Please design the pink plate that covers the chest of a toy robot. It must leave room for a badge 30 mm wide and 18 mm high, which the brand pad-prints later.

Heights are from the floor, depths forward from the body's seam. The plate drops into a recess in the white front shell. The recess is about 51 mm wide at its lower edge (height 46), 73 at height 58 and 54 at height 106, and the plate should end at about 110. The recess floor slopes: it lies 17.8 mm forward at height 110.4 and comes 0.38 mm further forward for each millimetre down. On the centre line, at heights 58 and 96, two pads stand 2 mm proud of that floor. Each is 1.6 mm thick under the head of a 2.6 x 8 screw that comes from inside.

The toy is dropped from 900 mm, and the colour must survive scratches. No screw may show. We need 100,000 a year.

Pad printing can follow a gentle curve, but a crease would distort the badge, so the middle of the face is a raised flat, more than 30 mm wide and about 30 mm high. Bevels fall from it to the edges all round, and the creases at its sides are rounded to 4 mm.

The plate is moulded in pink ABS, so a scratch shows the same colour, and ABS is tough enough for the drop. It is a hollow tray with 1.5 mm walls. A solid plate would be up to 18 mm thick in the middle and would sink badly. The rim is cut to the slope of the recess floor, so it sits down all round, and its sides have 0.6 degrees of draft.

Two bosses, 5.4 mm across at the tip, reach back to the pads. With 1.6 mm taken by the pad, 6.4 mm of each screw enters a 2.05 mm pilot hole; 4.3 mm of that bites with full thread, and the rest is the screw's point. The pilots are 8.4 and 11.6 mm deep, deeper than the screws need, so that no solid boss stands behind the visible face. The boss walls are still about 2 mm thick at the root, against 1.5 mm for the face, so a faint sink mark may show over each. The upper one falls on the flat, at heights 93 to 99. The badge must therefore be printed below it, where over 20 mm of the flat, measured up its slope, stays clear.

The part in CadQuery (millimetres):

```python
"""Chest plate."""

import math
import cadquery as cq

THIN_WALL = 1.5
DRAFT = 1.0
PILOT_D = 2.05
BOSS_D = 5.4
CHEST_HALF = [(25.5, 45.8), (36.5, 58), (26.8, 105.6), (22.5, 110.4)]
CHEST_BEVELS = [(42, 39.5, -45.5, 0.5), (58, 36.5, -44.8, 0.58), (72, 33.7, -41.8, 0.7), (88, 30.4, -34.8, 0.78), (103, 27.3, -25.8, 1.0), (114, 25, -17.5, 1.15)]
CHEST_PROFILE = [(-48.6, 42), (-50.8, 71.5), (-35.3, 103.5), (-16.5, 112.4)]  # y, z: lower bevel, flat, upper bevel
CHEST_CREASE_R = 4
CHEST_SEAT = -17.8
CHEST_SEAT_Z = 110.4
CHEST_SEAT_SLOPE = 0.38
CHEST_SCREW_Z = (58, 96)


def outline(plane, corners, radius=0.0, inset=0.0):
    """A polygon on a workplane, set in by inset, with one radius for all corners or one for each."""
    area = sum(a[0] * b[1] - b[0] * a[1] for a, b in zip(corners, [*corners[1:], corners[0]]))
    radii = list(radius) if isinstance(radius, (list, tuple)) else [radius] * len(corners)
    points, runs = [cq.Vector(*c) for c in corners], []
    for before, here, after, r in zip([points[-1], *points], points, [*points[1:], points[0]], radii):
        u, v = (here - before).normalized(), (after - here).normalized()
        turn = math.atan2(u.cross(v).z, u.dot(v))
        inward = cq.Vector(-u.y - v.y, u.x + v.x) * (math.copysign(1, area) / (1 + u.dot(v)))
        here = here + inward * inset
        r = max(r - inset * math.copysign(1, turn * area), 0.3) if r else 0
        back = r * math.tan(abs(turn) / 2)
        runs.append((here - u * back, here + v * back, r))
    path = plane.moveTo(runs[-1][1].x, runs[-1][1].y)
    for start, end, r in runs:
        path = path.lineTo(start.x, start.y)
        if r:
            path = path.tangentArcPoint((end.x, end.y), relative=False)
    return path.close()


def both_sides(corners):
    """The corners of an outline that is symmetric about its second axis, from those of one side."""
    return [*corners, *((-u, v) for u, v in corners[::-1] if u)]


def drafted_prism(corners, start, end, radius, inset, draft):
    """An outline drawn along y from start to end, growing smaller by the draft angle."""
    taper = abs(end - start) * math.tan(math.radians(draft))
    near = outline(cq.Workplane("XZ", origin=(0, start, 0)), corners, radius, inset)
    far = outline(cq.Workplane("XZ", origin=(0, end, 0)), corners, radius, inset + taper)
    return cq.Solid.makeLoft([near.val(), far.val()], True)


def peg(z, start, end, d, draft):
    """A round boss or core pin towards -y, d across at start and smaller by the draft angle at end."""
    length = start - end
    return cq.Solid.makeCone(
        d / 2,
        d / 2 - length * math.tan(math.radians(draft)),
        length,
        cq.Vector(0, start, z),
        cq.Vector(0, -1, 0),
    )


def pilot(z, mouth, floor, d=PILOT_D):
    """The hole in which a tapping screw cuts its thread."""
    return peg(z, mouth, floor, d, 0.6)


def chest_seat(z):
    return CHEST_SEAT - CHEST_SEAT_SLOPE * (CHEST_SEAT_Z - z)


def before_chest_seat(behind=0.0):
    return (
        cq.Workplane("YZ", origin=(-60, 0, 0))
        .polyline([(chest_seat(30) + behind, 30), (chest_seat(125) + behind, 125), (-70, 125), (-70, 30)])
        .close()
        .extrude(120)
    )


def chest_pad(z):
    """y at which the chest plate's boss stands on the body."""
    return chest_seat(z) - 2


def chest_form(inset):
    """The chest plate as a solid: a raised flat with bevels all round; with inset, the room behind it."""
    roofs = []
    for z, x, y, slope in CHEST_BEVELS:
        y += inset * math.hypot(1, slope, 0.5)
        roofs.append(
            cq.Wire.makePolygon(
                [(0, y - x * slope, z), (x + 4, y + 4 * slope, z), (x + 4, 0, z), (-x - 4, 0, z), (-x - 4, y + 4 * slope, z)],
                close=True,
            )
        )
    bevels = cq.Solid.makeLoft(roofs)
    profile = outline(
        cq.Workplane("YZ", origin=(-50, 0, 0)),
        [*CHEST_PROFILE, (5, CHEST_PROFILE[-1][1]), (5, 30), (CHEST_PROFILE[0][0] + 0.9, 30)],
        [0, 8, 5, 0, 0, 0, 0],
        inset,
    ).extrude(100)
    edge = drafted_prism(both_sides(CHEST_HALF), -10, -60, 2, inset + 0.05, 0.6)
    old_edges = cq.Compound.makeCompound(bevels.Edges() + profile.edges().vals())

    def is_crease(e):
        """Whether an edge is one where the bevels meet the profile."""
        middle = e.positionAt(0.5)
        return (
            e.geomType() == "BSPLINE"
            and middle.y < -15
            and old_edges.distance(cq.Vertex.makeVertex(*middle.toTuple())) > 0.001
        )

    return (
        cq.Workplane(obj=bevels)
        .intersect(profile)
        .edges()
        .filter(is_crease)
        .fillet(CHEST_CREASE_R - inset)
        .intersect(edge)
        .intersect(before_chest_seat(1 if inset else 0))
    )


def make_chest_plate():
    chest = chest_form(0).cut(chest_form(THIN_WALL))
    # Screw bosses
    boss_room = chest_form(THIN_WALL / 2)
    for z in CHEST_SCREW_Z:
        boss = cq.Workplane(obj=peg(z, chest_pad(z), -60, BOSS_D, -DRAFT))
        chest = chest.union(boss.intersect(boss_room))
    for z, depth in zip(CHEST_SCREW_Z, (8.4, 11.6)):
        chest = chest.cut(cq.Workplane(obj=pilot(z, chest_pad(z), chest_pad(z) - depth)))
    return chest


result = make_chest_plate()
```
